The base of a warehouse robot needs a lid that sheds dust and leaves room for its lift and column. x is from the middle, y from the wheel axle to the rear, z from the floor.

- Side rails: tops at z = 326, with M5 threads at x = ±351.5, y = -350, 0 and 350.
- Panels round the base: outer faces at x = ±363 and y = ±490, corners R60, upper edges at z = 316. The lid must overlap them.
- The finished lift, 560 mm wide and from y = -250 to 390, is lowered through it.
- A bellows' cuff is stuck round that opening at z = 370.
- The column's foot, 316 mm wide, from y = -444.5 to -337.5, stands on the frame and is fitted after the lid, as is a separate strip ahead of it.
- Room: y within ±501.
- Hands lean on it; no other load. 120 a year, with little money for tools.

This is one large shell with a step, at 120 a year. Vacuum forming from ABS needs one open tool, where an injection tool of a metre would never be repaid.

The shell is 4 mm thick, with 3° of draft and R11 outer edges. Its lip measures 738 by 992 mm and hangs to z = 307, so it covers 9 mm of the panels. The top lies on the rails at z = 326. A plinth, 612 by 780 mm at its foot, rises to z = 370 for the bellows.

After forming, the openings are routed. The lift's is 564 by 732 mm, which leaves 2 mm at each side of the lift. A 320 mm notch for the column is open to the front.

Six 8 mm holes over M5 threads let the plastic move. Over 350 mm and 15 K it grows by about 0.5 mm, and the screws have 1.5 mm of play.

The part in build123d (millimetres):

```python
"""Top cover."""

import math
from build123d import *

FLOAT_HOLE = 8  # takes up the welded frame's scatter and the plastic's growth, under the flange of an M5 screw
HALF_W, HALF_L, CORNER_R = 363, 490, 60
PANEL_T = 1.5
LIP, LIP_Z, COVER_Z, COVER_T, COVER_EDGE_R, DRAFT = 6, 307, 330, 4, 11, 3
COVER_SCREW_X, COVER_SCREW_Y, COVER_SIDE_SCREW_Y = 120, -460, (-350, 0, 350)
PLINTH_W, PLINTH_L, PLINTH_R, PLINTH_Z, PLINTH_RIM = 612, 780, 50, 370, 24  # the lift passes through the opening inside the rim
DECK_Y = 90
SIDE_RAIL_W = 20
RAIL_X = HALF_W - PANEL_T
BUMPER_Y = 545
COLUMN_W = 320
COLUMN_D = 110
COLUMN_Y = -391
SIDES = (-1, 1)
CUT = Mode.SUBTRACT


def level(z):
    """Sketch plane (x, y), facing up."""
    return Plane.XY.offset(z)


def boss(plane, spots, d, height, mode=Mode.ADD):
    with BuildSketch(plane) as sketch:
        with Locations(*spots):
            Circle(d / 2)
    extrude(sketch.sketch, amount=height, mode=mode)


def drill(plane, spots, d, depth):
    boss(plane, spots, d, -depth, CUT)


def pad(plane, spots, w, h, height, r=0, mode=Mode.ADD):
    """Rectangles w x h about the spots, with corner radius r."""
    with BuildSketch(plane) as sketch:
        with Locations(*spots):
            RectangleRounded(w, h, r) if r else Rectangle(w, h)
    extrude(sketch.sketch, amount=height, mode=mode)


def block(x0, x1, y0, y1, z0, z1, r=0, mode=Mode.ADD):
    pad(level(z0), [((x0 + x1) / 2, (y0 + y1) / 2)], abs(x1 - x0), abs(y1 - y0), z1 - z0, r, mode)


def drafted(z0, z1, w, l, r, taper, y=0):
    with BuildSketch(level(z0)) as sketch:
        with Locations((0, y)):
            RectangleRounded(w, l, r)
    extrude(sketch.sketch, amount=z1 - z0, taper=taper)


def edges_at(part, z):
    return [e for e in part.edges() if abs(e.bounding_box().min.Z - z) + abs(e.bounding_box().max.Z - z) < 0.01]


COVER_SCREWS = [(s * COVER_SCREW_X, COVER_SCREW_Y) for s in SIDES] + [(s * (RAIL_X - SIDE_RAIL_W / 2), y) for s in SIDES for y in COVER_SIDE_SCREW_Y]


def cover_body(wall=0, below=0):
    """The top cover as a solid, with z = 0 at its lip; with wall, the room under it."""
    top, plinth, slope = COVER_Z - LIP_Z - wall, PLINTH_Z - LIP_Z - wall, math.tan(math.radians(DRAFT))
    grow, inset = below * slope - wall, wall * (1 - slope)
    with BuildPart() as body:
        drafted(-below, top, 2 * (HALF_W + LIP + grow), 2 * (HALF_L + LIP + grow), CORNER_R + LIP + grow, DRAFT)
        fillet(edges_at(body.part, top), COVER_EDGE_R - wall)
        drafted(top, plinth, PLINTH_W - 2 * inset, PLINTH_L - 2 * inset, PLINTH_R - inset, DRAFT, DECK_Y)
        fillet(edges_at(body.part, plinth), COVER_EDGE_R - wall)
        fillet(body.faces().filter_by(Plane.XY).sort_by(Axis.Z)[1].inner_wires()[0].edges(), 2 + wall)
    return body.part


LIFT_OPENING = (PLINTH_W - 2 * PLINTH_RIM, PLINTH_L - 2 * PLINTH_RIM, 25)
COLUMN_NOTCH = (COLUMN_W, COLUMN_Y + COLUMN_D / 2 - 0.5, 3.5)

top = COVER_Z - LIP_Z
with BuildPart() as cover:
    add(cover_body())
    add(cover_body(COVER_T, 1), mode=CUT)
    pad(level(top + 10), [(0, DECK_Y)], *LIFT_OPENING[:2], 50, LIFT_OPENING[2], CUT)
    block(-COLUMN_NOTCH[0] / 2, COLUMN_NOTCH[0] / 2, -BUMPER_Y, COLUMN_NOTCH[1], 0, top, COLUMN_NOTCH[2], CUT)
    drill(level(top), COVER_SCREWS[2:], FLOAT_HOLE, COVER_T)

result = cover.part
```
